When a gantry runway is levelled, jack screws push up under it at each column. We want a pad on the runway's underside to take them.

The runway is a 160 mm square steel tube with a 10 mm wall and 15 mm outside corner radii. Measured from the tube's centreline and the column's centre, two M16 screws press 20 mm to one side and 145 mm either way along the tube, with 3 kN each. Alignment may shift the runway 3 mm sideways. The column's top plate lies 32 mm below the tube, and the runway may be lowered 5 mm. Four per machine, 100 a year.

A bare 10 mm tube wall would carry the screws: 3 kN on a 16 mm tip presses with 15 N/mm² and bends the wall to about 60 N/mm², a quarter of the yield of S235. But the turning tips would score the tube, and a pad takes that wear instead. A 15 mm S235 pad spreads the 16 mm tip at 45 degrees to a patch about 46 mm across before the load reaches the wall.

The pad is 130 mm wide, exactly the flat of the tube: 160 less two 15 mm radii. Its long edges end where the corners begin to curve, so it lies flat on the tube right to its edges. The fillet welds land on the start of the curve, which falls away by only 0.9 mm over a 5 mm leg. It is 340 mm long, so it runs 25 mm past each screw's centre. Across the tube, a screw at 20 mm has 45 mm to the edge, far more than the 3 mm of alignment.

Below it, 17 mm stays free, or 12 mm with the runway lowered. It is a plain laser-cut rectangle with 3 mm corners.

The model, in build123d:

```python
"""Sole pad, drawn upside down: z = 0 is the face on the tube's underside, and z points down.

x runs across the tube from its centreline, y along it from the column's centre.
"""

from build123d import *

UP = (0, 0, 1)


def pair(half, middle=0):
    return (middle - half, middle + half)


HEAD_PLATE_W = 340
PAD_W = 130
SOLE_PAD_T = 15


def blank(outline, thickness, radius=0):
    with BuildSketch(mode=Mode.PRIVATE) as sketch:
        Polygon(*outline, align=None)
        if radius:
            fillet(sketch.vertices(), radius)
    extrude(sketch.sketch, thickness, dir=UP)


def oblong(xs, ys):
    return [(xs[0], ys[0]), (xs[1], ys[0]), (xs[1], ys[1]), (xs[0], ys[1])]


def slab(length, width, thickness, radius=3):
    blank(oblong(pair(length / 2), pair(width / 2)), thickness, radius)


with BuildPart() as pad:
    slab(PAD_W, HEAD_PLATE_W, SOLE_PAD_T)

result = pad.part
```
